- One of a pair of levers that turn a short stem stroke into the long travel of a vacuum valve's gate.
- Datum: the anchor pin, with x toward the knee pin at 146 mm.
- The stem link's pin is at x 24.5 mm, 22 mm to one side. A stop pin is at x 122 mm. All four pins are 7.97 mm, hard and dry-film coated.
- The pair runs 6.4 mm apart, on either side of the 6 mm thick anchor, stem link and lower link. The case walls are 15.5 mm from the mid-plane, and pin heads need room too.
- Each lever takes up to 1 kN from the stem link, and 0.7 kN of thrust along its length when the gate is locked.
- It swings about 73°, 20,000 times, with no grease.
- 1e-9 mbar, 150 °C bake.
- 800 a year, without special tooling.

Dry pivots in vacuum decide the material. Aged 17-4PH is hard enough to run against coated pins, where soft 304 would tend to gall. The link is laser cut from 6 mm plate, then its holes are reamed, aged and honed.

- **Leverage.** The stem link's pin is √(24.5² + 22²) = 33 mm from the anchor and the knee is 146 mm from it, so the knee moves 4.4 times as far.
- **Side branch.** The stem link's pin lies 22 mm off the line of the other three, so a branch carries it. The inner corners are rounded to 8 mm, because the bending peaks there.
- **16 mm width.** It leaves 4 mm round each 8 mm hole. The stem can bend the bar with at most 1 kN × 33 mm = 33 N·m. On 6 × 16² / 6 = 256 mm³ that is 129 MPa, far below the aged steel's yield.
- **Flat on both sides.** The same piece serves left and right.

CAD program (FreeCAD, mm):

```python
"""Upper link."""

import math

import FreeCAD as App
import Part
from FreeCAD import Vector

LINK_T, EYE_R = 6, 8
UPPER_L, PUSH_HOLE = 146, (24.5, 22)  # shut, the stem link lies in line with the stem
STOP_AT = 24
PIN_D = 8


def line(a, b):
    return Part.LineSegment(Vector(*a), Vector(*b)).toShape()


def arc(a, b, c):
    return Part.Arc(Vector(*a), Vector(*b), Vector(*c)).toShape()


px, py = PUSH_HOLE
left, right = px - EYE_R, px + EYE_R
mid = EYE_R * math.sqrt(0.5)

# outline, counterclockwise, with the inner corners rounded by EYE_R
plan = Part.Wire([
    line((0, -EYE_R), (UPPER_L, -EYE_R)),
    arc((UPPER_L, -EYE_R), (UPPER_L + EYE_R, 0), (UPPER_L, EYE_R)),
    line((UPPER_L, EYE_R), (right + EYE_R, EYE_R)),
    arc((right + EYE_R, EYE_R), (right + EYE_R - mid, 2 * EYE_R - mid), (right, 2 * EYE_R)),
    line((right, 2 * EYE_R), (right, py)),
    arc((right, py), (px, py + EYE_R), (left, py)),
    line((left, py), (left, 2 * EYE_R)),
    arc((left, 2 * EYE_R), (left - EYE_R + mid, 2 * EYE_R - mid), (left - EYE_R, EYE_R)),
    line((left - EYE_R, EYE_R), (0, EYE_R)),
    arc((0, EYE_R), (-EYE_R, 0), (0, -EYE_R)),
])
link = Part.Face(plan).extrude(Vector(0, 0, LINK_T))

for x, y in ((0, 0), PUSH_HOLE, (UPPER_L - STOP_AT, 0), (UPPER_L, 0)):
    link = link.cut(Part.makeCylinder(PIN_D / 2, LINK_T + 2, Vector(x, y, -1)))

result = link
Part.show(result)
```
